Design the driven pulley for a wrist joint's belt. The belt is a round-tooth type of 3 mm pitch, 9 wide. The motor's pulley has 30 teeth and flanges, and this one must slow it by 4 to 3. Rated torque here is 0.43 N m, at up to 3000 rpm.

Take the belt's middle plane as datum, outward positive. The pulley sits on an 8 mm shaft with a flat, which ends at 7.35. The shaft's bearings lie in a fixed nose of 26 mm diameter that comes from inside and ends at 0.85, so it reaches under the belt. A ground ring on the shaft, 1 thick, stands between the outer bearing and the pulley. The cover's inner face is at 8.65. An M3 set screw, 5 long, must be reachable from the side with the cover off. Yearly need: 300.

Forty teeth give the 4 to 3. The fixed nose reaches past the belt's middle, so the pulley has to be a cup: a 28 mm bore, 6.8 deep, clears the nose by 1 mm all round. Behind it a 5.5 mm web sits on the shaft against the ground ring. The whole is 12.3 long and ends flush with the shaft, 1.3 from the cover.

The toothed face is 9.9 wide for the 9 mm belt. It has no flanges, since the motor's pulley already guides the belt.

The web lies partly under the teeth, so the set screw goes in through the end of a tooth. A 3.4 mm hole leads down to its M3 thread, and the screw bears on the shaft's flat.

It is turned from 6061 bar, rim and bore in one chucking so that the teeth run true. The grooves are milled with a round 2 mm form, which also rounds the tips of the pulley's teeth by 0.25 mm. The belt's teeth widen to 2.2 at the root, so sharp edges 2 mm apart would cut into them; the rounding opens the grooves' mouths to 2.5.

The part in CadQuery (millimetres):

```python
"""J5 pulley. z = 0 is its toothed end, whose cup reaches over the fixed nose; the belt's middle plane is at z = 4.95, and +z is outward."""

import math
import cadquery as cq

GENERATOR_L = 11.1
BELT_PITCH = 3
BELT_LAND = 0.38
J5_TEETH = 40
GROOVE_D = 2
GROOVE_DEEP = 1.3
TIP_ROUND = 0.25  # on the tips of the teeth, for the belt's teeth are wider at the root than the groove
PULLEY_RIM = 1.2
PULLEY_FACE = 10.3
MILLED_FACE = 9.9
B688 = (8, 16, 5)
PULLEY_Y = 55
PULLEY_HUB_L = 7.5
BELT_Y = PULLEY_Y + PULLEY_HUB_L + PULLEY_RIM + PULLEY_FACE / 2
RING_SLOT = 1.1
PULLEY_RING_L = 1
J5_SEAT = 46.5
CAP_NOSE = 26
J5_COLLAR = J5_SEAT + GENERATOR_L
J5_BEARINGS = (J5_COLLAR + 1, J5_COLLAR + 1 + B688[2] + RING_SLOT)
CAP_END = J5_BEARINGS[1] + B688[2]
J5_PULLEY_Y, J5_PULLEY_WEB, J5_PULLEY_HUB = BELT_Y - MILLED_FACE / 2, 5.5, 34  # it is a cup over the fixed nose, so that the belt pulls on the bearings
J5_PULLEY_CUP = CAP_END + PULLEY_RING_L - J5_PULLEY_Y
J5_PULLEY_L = J5_PULLEY_CUP + J5_PULLEY_WEB
J5_GROOVE_TURN = 180 / J5_TEETH  # its set screw goes in through the end of a tooth
J5_PULLEY_TAP = (J5_TEETH * BELT_PITCH / (2 * math.pi), 0, J5_PULLEY_L - J5_PULLEY_WEB / 2)


def groove_sketch(teeth):
    """The toothed rim of an HTD 3M pulley, with a groove on +x."""
    r = teeth * BELT_PITCH / (2 * math.pi) - BELT_LAND
    return (
        cq.Sketch()
        .circle(r)
        .parray(r - GROOVE_DEEP + GROOVE_D, 0, 360, teeth)
        .slot(GROOVE_D, GROOVE_D, mode="s")
        .reset()
        .vertices()
        .filter(lambda v: abs(math.hypot(v.X, v.Y) - r) < 0.01)
        .fillet(TIP_ROUND)
        .reset()
    )


rim = (
    cq.Workplane("XY")
    .placeSketch(groove_sketch(J5_TEETH))
    .extrude(MILLED_FACE)
    .rotate((0, 0, 0), (0, 0, 1), J5_GROOVE_TURN)
)
hub = cq.Workplane("XY").circle(J5_PULLEY_HUB / 2).extrude(J5_PULLEY_L)
cup = cq.Workplane("XY").circle(CAP_NOSE / 2 + 1).extrude(J5_PULLEY_CUP)

pulley = (
    rim.union(hub)
    .cut(cup)
    # the H7 seat with its lead-in chamfer
    .copyWorkplane(cq.Workplane("XY", origin=(0, 0, J5_PULLEY_L)))
    .pushPoints([(0, 0)])
    .cskHole(B688[0], B688[0] + 2 * 0.3, 90)
    # the M3 set screw
    .copyWorkplane(cq.Workplane("YZ", origin=J5_PULLEY_TAP))
    .pushPoints([(0, 0)])
    .cboreHole(3, 3.4, 7, 16.5)
)

result = pulley
```
